In a glass laboratory tap, a spring pulls a tapered plug into its barrel. This part passes the spring's push to the barrel's end face and slides on that face as the plug turns.

Distances are from the barrel's end face.
- The end face is a flat glass ring, 12.2 mm inside and 14.9 mm outside.
- The plug's tail passes through: 8 mm round, with a flat 2.8 mm from its axis. This part must turn with the tail, so that friction on the glass cannot unscrew the nut.
- The spring is 10.5 mm outside, of 0.8 mm wire, and pushes with up to 12 N.
- The nut has a 13.9 mm recess with its mouth at 1.2 mm and its floor at 2.5 mm. Both may shift 0.5 mm either way. The floor must never touch this part.
- Solvent drips; 121 °C autoclave.
- Slipped on by hand; 20,000 a year.

Polypropylene slides on glass and stands the autoclave, and a moulded piece gets its keyed hole at no extra step.

The outside is 13.5 mm, which overlaps the glass ring by about 0.7 mm all round and leaves 0.2 mm a side in the nut's recess. The contact area is 27 mm², so 12 N presses with under 0.5 MPa.

At 1.5 mm thick, the washer just enters the nut in its nominal place. With the recess floor shifted to 2.0 mm it still has 0.5 mm of clearance.

The hole is D-shaped, with 0.15 mm of play on both the round and the flat. It slips on by hand yet turns with the tail. A 0.5 mm chamfer on the nut's side leads the washer into the recess. Rim and hole have at least 1° of draft away from the running face, where the mould parts.

CAD program (CadQuery, mm):

```python
"""Washer."""

from math import radians, sqrt, tan
import cadquery as cq

LEAD_IN = 0.5
THREAD_D = 8
FLAT = 2.8  # from the axis; it keys the washer
WASHER_D, WASHER_T, KEY_PLAY = 13.5, 1.5, 0.15
DRAFT = 1
LEAN = tan(radians(DRAFT))
WASHER = [(WASHER_D / 2, 0), (WASHER_D / 2 - WASHER_T * LEAN, WASHER_T - LEAD_IN), (WASHER_D / 2 - LEAD_IN, WASHER_T)]

washer = (
    cq.Workplane("XZ")
    .polyline([(0, 0), *WASHER, (0, WASHER_T)])
    .close()
    .revolve(360, (0, 0, 0), (0, 1, 0))
)

# D-hole: the washer turns with the plug, so the barrel's drag stays off spring and nut
r, flat = THREAD_D / 2 + KEY_PLAY, FLAT + KEY_PLAY
top_r, top_flat = r + WASHER_T * LEAN, flat + WASHER_T * LEAN
x, top_x = sqrt(r**2 - flat**2), sqrt(top_r**2 - top_flat**2)
hole = (
    cq.Workplane("XY")
    .moveTo(-x, flat)
    .threePointArc((0, -r), (x, flat))
    .close()
    .workplane(offset=WASHER_T)
    .moveTo(-top_x, top_flat)
    .threePointArc((0, -top_r), (top_x, top_flat))
    .close()
    .loft(ruled=True)
)

result = washer.cut(hole)
```
